- Closes the lower end of an upright steel tube and lets it be screwed onto a carriage plate. It is fixed into the tube for good.
- Tube: 140 × 70 mm outside with a 4 mm wall and 4 mm inner corner radii. Commercial tube may come out up to 1 mm tighter on each side.
- The back wall, one of the 140 mm sides, is the reference and must be touched.
- Six M6 screws come from below, in three columns 40 mm apart and two rows 40 mm apart, centred on the tube. They reach 10.5 mm above the tube's lower end.
- Load: 136 N sideways, along the 140 mm direction, up to 587 mm above the joint.
- Quantity: 150 a year.

A plate inside the tube keeps the joint within the tube's own outline. I use 12 mm S235, laser-cut, because it welds to the tube and holds a full M6 thread for the 10.5 mm that the screws reach.

The tube measures 132 × 62 mm inside at its nominal size, and 130 × 60 mm at its tightest. A plate of just that size would have no clearance in the tightest tube. The outline is therefore 129.7 × 59.7 mm, cut to ±0.2 mm, which leaves 0.1 to 0.5 mm there. Its 6 mm corners clear the tube's inner radius. The outline is shifted 1.15 mm toward the back relative to the holes. It therefore lies against the back wall while the screw pattern stays centred on the tube.

The load tips the column with 136 × 0.587 = 80 N m. About the tube's far edge, the outermost pair of screws takes roughly 250 N each, which is little for an M6. The holes are drilled and tapped right through, so no swarf stays at the bottom.

The weld can only be laid from below, around the tube's end. With a square edge flush there, the whole bead would stand proud of the face that sits on the carriage plate, and grinding it flush would leave only its root. The plate's lower edge therefore has a 3 mm chamfer, ground on after the laser cut, and the bead fills this groove. What stands above the face is ground flush before the column is screwed down, and 3 mm of weld remain. The 80 N m put only about 6 N on each millimetre of the seam, or 2 N/mm², so that is enough. The chamfer ends 2.7 mm from the front screws' threads, so a tap is run through them after the welding.

The part in CadQuery (millimetres):

```python
"""Column foot."""

import cadquery as cq

COLUMN_W = 140
COLUMN_D = 70
COLUMN_WALL = 4
INSERT_PLAY, INSERT_R = 1.15, 6  # play on each side, so that the foot, cut to ±0.2, enters the tightest tube; corner radius
COLUMN_FOOT_T, COLUMN_FOOT_HOLES = 12, (40, 40)
WELD_CHAMFER = 3  # holds the weld, which is ground flush with the lower face


def column_insert():
    """The foot's outline, which lies against the tube's back wall, toward +Y; the origin is on the tube's centre."""
    width, depth = (size - 2 * COLUMN_WALL - 2 * INSERT_PLAY for size in (COLUMN_W, COLUMN_D))
    return cq.Sketch().push([(0, INSERT_PLAY)]).rect(width, depth).reset().vertices().fillet(INSERT_R)


foot = (
    cq.Workplane("XY")
    .placeSketch(column_insert())
    .extrude(COLUMN_FOOT_T)
    .faces("<Z")
    .chamfer(WELD_CHAMFER)
    .faces("<Z")
    .workplane(origin=(0, 0, 0))
    .rarray(*COLUMN_FOOT_HOLES, 3, 2)
    .hole(6)
)

result = foot
```
